An oil-soaked felt gear, 18 mm wide with a 15.5 mm bore, rolls along a rack to oil it and needs a bearing in its middle. It turns on a fixed steel pin of 9.95 mm diameter, between a collar on the pin and a washer 20.3 mm away. Oil leaves the pin through a 3 mm wide groove centred 11 mm from the collar, and must reach the felt all round the turn. Speed goes up to 1,270 rpm under a very light load. The rack's teeth pass 20 mm from the axis. 150 of these hubs are needed a year.

At 1,270 rpm the bore slides at π × 0.010 × 21.2 = 0.67 m/s on an oiled pin with hardly any load. Plain phosphor bronze on steel handles that, so no rolling bearing is needed. The hub is turned, reamed to 10 mm and parted off in one chucking.

The body is 16 mm across, half a millimetre over the felt's bore, so the felt grips it without glue. A 1 mm taper at the end leads the felt on, and a 24 mm flange, 2 mm thick, stops it; at 12 mm radius the flange stays well away from the rack. Flange and felt add up to 20 mm, which leaves 0.3 mm of float on the pin.

A 2 mm hole is drilled right across, 11 mm from the flange's face. It stays over the pin's groove at every angle and feeds the middle of the felt from two sides.

The model, in FreeCAD:

```python
"""Felt hub."""

import FreeCAD as App
import Part
from FreeCAD import Vector

FELT_PINION_T = 18
FELT_HUB_D = 16
FELT_HUB_FLANGE = (24, 2)
FELT_HUB_L = FELT_HUB_FLANGE[1] + FELT_PINION_T
PIN_D = 10
OIL_PORT = 2


def turned(outline):
    """Revolves an outline of (diameter, z) about z."""
    points = [Vector(d / 2, 0, z) for d, z in outline]
    half = Part.Face(Part.makePolygon(points + points[:1]))
    return half.revolve(Vector(0, 0, 0), Vector(0, 0, 1), 360)


HUB_OIL_AT = FELT_HUB_FLANGE[1] + FELT_PINION_T / 2


def felt_hub_outline():
    return [(FELT_HUB_FLANGE[0], 0), FELT_HUB_FLANGE, (FELT_HUB_D, FELT_HUB_FLANGE[1]), (FELT_HUB_D, FELT_HUB_L - 1), (FELT_HUB_D - 1.5, FELT_HUB_L)]


hub = turned([(PIN_D, 0), *felt_hub_outline(), (PIN_D, FELT_HUB_L)])  # H7
oil_port = Part.makeCylinder(OIL_PORT / 2, FELT_HUB_FLANGE[0], Vector(-FELT_HUB_FLANGE[0] / 2, 0, HUB_OIL_AT), Vector(1, 0, 0))
hub = hub.cut(oil_port)

result = hub
Part.show(result)
```
